- Upper shell of a toy dinosaur's head.
- Datum: top of the neck, on its axis; x forward, z up.
- Lower head: shared seam from x = −48 to 110, 116 mm across the cheeks, at about z = 35, rising to 52 at the nose.
- It offers two 4.4 mm pegs at (62, ±26), up to z = 37. Two 2.6 × 10 screws come from below at (−8, ±38.5), heads seated at z = 31, their tips leaning 6° toward the middle.
- Crest: held by two 2.6 mm screws from inside, heads seated at (−35.6, 0, 70.1) and (−22.3, 0, 86.4), pointing 52° back from vertical.
- A child may lift the 0.9 kg toy by the crest; drops from 850 mm.
- Visible from all sides; wiped clean.
- 200,000 a year.

As the face of the toy, this shell should show no screw. It is moulded in ABS with a 2.2 mm wall, parted along the seam and drawn straight up to a crown at z = 99. Cheeks and nostrils are shaped into the skin.

At the front, two posts with 4.32 mm holes press on the lower head's pegs and keep the snout's seam shut. At the rear, two posts take the screws. These lean 6°, so their 2.1 mm holes are drilled in a jig after moulding; cored holes would need angled slides. About 6 mm of each screw enters its post.

The crest's screws lean even more. Their holes are slots of 4.8 × 2.9 mm that the core leaves straight, and a pad square to each screw seats its head. Lifting the toy puts 0.9 × 9.81 = 9 N on two screws, a small load.

The part in CadQuery (millimetres):

```python
"""Head top."""

import math
import cadquery as cq

WALL, DRAFT, SKIN_DRAFT = 2.2, 0.6, 0.026  # shells; degrees on ribs and bosses; slope of the skin at a parting
PILOT = 2.1
CLEAR = 2.9
HEAD_ROWS = [(-48, 0, 37, 37, 37, 2.1, 2.2), (-37, 33, 7, 36, 73, 2.1, 2.3), (-17, 51, -6, 35, 94, 2.2, 2.5), (-1, 56, -6, 35, 99, 2.2, 2.6),
             (11, 56, 1, 35, 99, 2.2, 2.8), (25, 55, 18, 35, 94, 2.2, 3.2), (37, 55, 17, 34, 87, 2.2, 3.2), (51, 54, 12, 32, 83, 2.3, 3),
             (69, 51, 10, 33, 84, 2.4, 2.8), (87, 43, 13, 38, 82, 2.4, 2.6), (101, 29, 25, 47, 73, 2.3, 2.3), (110, 0, 52, 52, 52, 2.2, 2.2)]
HEAD_SWELLS = (((29, 54, 35), (15, 40, 22), (0, 3, 0), 6, 26), ((88, 27, 74), (11, 10, 14), (0.3, 0.4, 1.2), 4, 0),
               ((89, 27, 74), (6, 5, 14), (-0.6, -0.6, -2.4), 4, 0))
HEAD_SCREW, HEAD_SEAT, HEAD_PILOT, HEAD_SPLAY = (-8, 38.5), 31, 12, 6  # the screws splay, so that a straight driver passes the flanks
HEAD_PEGS, HEAD_PEG = [(62, 26), (62, -26)], 4.4
CREST = cq.Location((-35, 0, 76), (0, 1, 0), -52)
CREST_SCREWS = [((-5, 0), -3.2), ((16, 0), -3.6)]


def head(wall=0.0, along=120, around=84, past=3.0):
    """The upper half of a smooth body along X; with a wall, the room inside it, which runs past the parting.
    A row is x, half width, bottom, parting z, top, and fullness above and below (2 is an ellipse).
    A swell stands on both sides of y = 0."""
    xs = [r[0] for r in HEAD_ROWS]
    partings = cq.Edge.makeSpline([cq.Vector(r[0], r[3], r[5]) for r in HEAD_ROWS], parameters=xs)
    squares = cq.Edge.makeSpline([cq.Vector(r[0], r[1] ** 2, (r[4] - r[3]) ** 2) for r in HEAD_ROWS], parameters=xs)

    def sizes(x):
        _, mid, full = partings.positionAt(x, mode="parameter").toTuple()
        _, half, high = squares.positionAt(x, mode="parameter").toTuple()
        return mid, math.sqrt(max(half, 0.01)), math.sqrt(max(high, 0.01)), full

    def point(x, turn):
        mid, half, high, n = sizes(x)
        c, s = math.cos(turn), math.sin(turn)
        r = (abs(c) ** n + abs(s) ** n) ** (-1 / n)
        c, s = (r * c, r * s) if 0 <= turn <= math.pi else (math.copysign(1, math.pi / 2 - turn), min(turn, math.pi - turn))
        y, z = (half - min(SKIN_DRAFT * high, half / 4) * s) * c, mid + high * s
        for centre, reach, push, crisp, fade in HEAD_SWELLS:
            ahead = max(x - centre[0], 0) if fade else 0
            k = math.exp(-math.hypot(*((a - b) / d for a, b, d in zip((x - ahead, abs(y), z), centre, reach))) ** crisp - (ahead / (fade or 1)) ** 2)
            x, y, z = x + k * push[0], y + k * push[1] * (1 if y > 0 else -1), z + k * push[2] * (s > 1e-9)
        return cq.Vector(x, y, z)

    def inset(x, turn):
        p = point(x, turn)
        if not wall:
            return p
        return p - (point(x, turn + 1e-3) - p).cross(point(x + 1e-3, turn) - p).normalized() * wall

    fine = [xs[0] + (xs[-1] - xs[0]) * (1 - math.cos(math.pi * k / 400)) / 2 for k in range(401)]
    fine = [x for x in fine if min(sizes(x)[1:3]) > 1 + wall]
    run = [0]
    for a, b in zip(fine, fine[1:]):
        run.append(run[-1] + math.hypot(b - a, max(abs(u - v) for u, v in zip(sizes(a)[:3], sizes(b)[:3]))))

    sections = []
    for k in range(along + 1):
        s = run[-1] * k / along
        i = min(sum(r <= s for r in run) - 1, len(run) - 2)
        x = fine[i] + (fine[i + 1] - fine[i]) * (s - run[i]) / (run[i + 1] - run[i])
        extra = past / math.hypot(sizes(x)[2], past) if wall else 0
        points = [inset(x, (math.pi + 2 * extra) * j / around - extra) for j in range(around + 1)]
        if k in (0, along):
            points = [cq.Vector(points[around // 2].x, p.y, p.z) for p in points]
        sections.append(points)

    skin = cq.Face.makeSplineApprox(sections, tol=0.06, minDeg=3, maxDeg=3)
    edges = sorted(skin.Edges(), key=lambda e: abs((e.endPoint() - e.startPoint()).x))
    ends, rims = edges[:2], edges[2:]
    chords = [cq.Edge.makeLine(e.startPoint(), e.endPoint()) for e in ends]
    # Both rims run the same way, over their whole length, so that the parting does not twist
    parting = cq.Face.makeRuledSurface(*(e.trim(0, 1) for e in rims))
    caps = [cq.Face.makeFromWires(cq.Wire.assembleEdges(pair)) for pair in zip(ends, chords)]
    return cq.Solid.makeSolid(cq.Shell.makeShell([skin, parting, *caps]))


def slab(x0, x1, y0, y1, r, tip, root):
    """A wall, rib or pocket along Z: the rounded rectangle at its tip, wider at its root."""
    grow = abs(root - tip) * math.tan(math.radians(DRAFT))
    width, depth = abs(x1 - x0), abs(y1 - y0)
    near = cq.Sketch().rect(width, depth).vertices().fillet(r)
    far = cq.Sketch().rect(width + 2 * grow, depth + 2 * grow).vertices().fillet(r + grow)
    return (
        cq.Workplane("XY", origin=((x0 + x1) / 2, (y0 + y1) / 2, tip))
        .placeSketch(near, far.moved(cq.Location((0, 0, root - tip))))
        .loft(ruled=True)
        .val()
    )


def skull():
    """The top of the head as it leaves the mould."""
    x, y = HEAD_SCREW
    slope = math.tan(math.radians(DRAFT))
    seats = [CREST * cq.Location((*p, seat)) for p, seat in CREST_SCREWS]

    # Posts to the lower head, and pads for the crest's screws
    pads = [
        cq.Solid.extrudeLinear(cq.Wire.makeCircle(2.7, cq.Vector(0, 0, 0), cq.Vector(0, 0, 1)).moved(seat), [], cq.Vector(-1, 0, 9))
        for seat in seats
    ]
    posts = [slab(x - 2.4, x + 2.4, side * (y - 3.4), side * (y + 2), 2.3, 25, 100) for side in (1, -1)]
    r = (HEAD_PEG + 2.2) / 2
    posts += [cq.Solid.makeCone(r, r + 75 * slope, 75, cq.Vector(*p, 25), cq.Vector(0, 0, 1)) for p in HEAD_PEGS]
    body = cq.Workplane(obj=head()).cut(head(WALL).cut(*posts, *pads))

    # Holes for the pegs, with a cored hole that runs on above them
    r = (HEAD_PEG - 0.08) / 2
    for p in HEAD_PEGS:
        body = body.cut(
            cq.Workplane("XZ", origin=(*p, 0))
            .polyline([(0, 28), (r, 28), (r, 37.5), (r - (75.3 - 37.5) * slope, 75.3), (0, 75.3)])
            .close()
            .revolve(360, (0, 0), (0, 1))
        )

    # The crest's screws lean, so their holes are slots that the core leaves straight
    for seat in seats:
        sx, _, sz = seat.toTuple()[0]
        body = body.cut(cq.Workplane(obj=slab(sx - 3.9, sx + 0.9, -CLEAR / 2, CLEAR / 2, 0.8, sz + 7.5, sz - 8)))
    return body


hole = (
    cq.Workplane("YZ")
    .polyline([(0, 0), (PILOT / 2, 0), (PILOT / 2, HEAD_PILOT), (0, HEAD_PILOT + 0.3 * PILOT)])
    .close()
    .revolve(360, (0, 0), (0, 1))
    .val()
)

result = skull()
for side in (1, -1):
    place = cq.Location((HEAD_SCREW[0], side * HEAD_SCREW[1], HEAD_SEAT), (1, 0, 0), side * HEAD_SPLAY)
    result = result.cut(cq.Workplane(obj=hole.moved(place)))
```
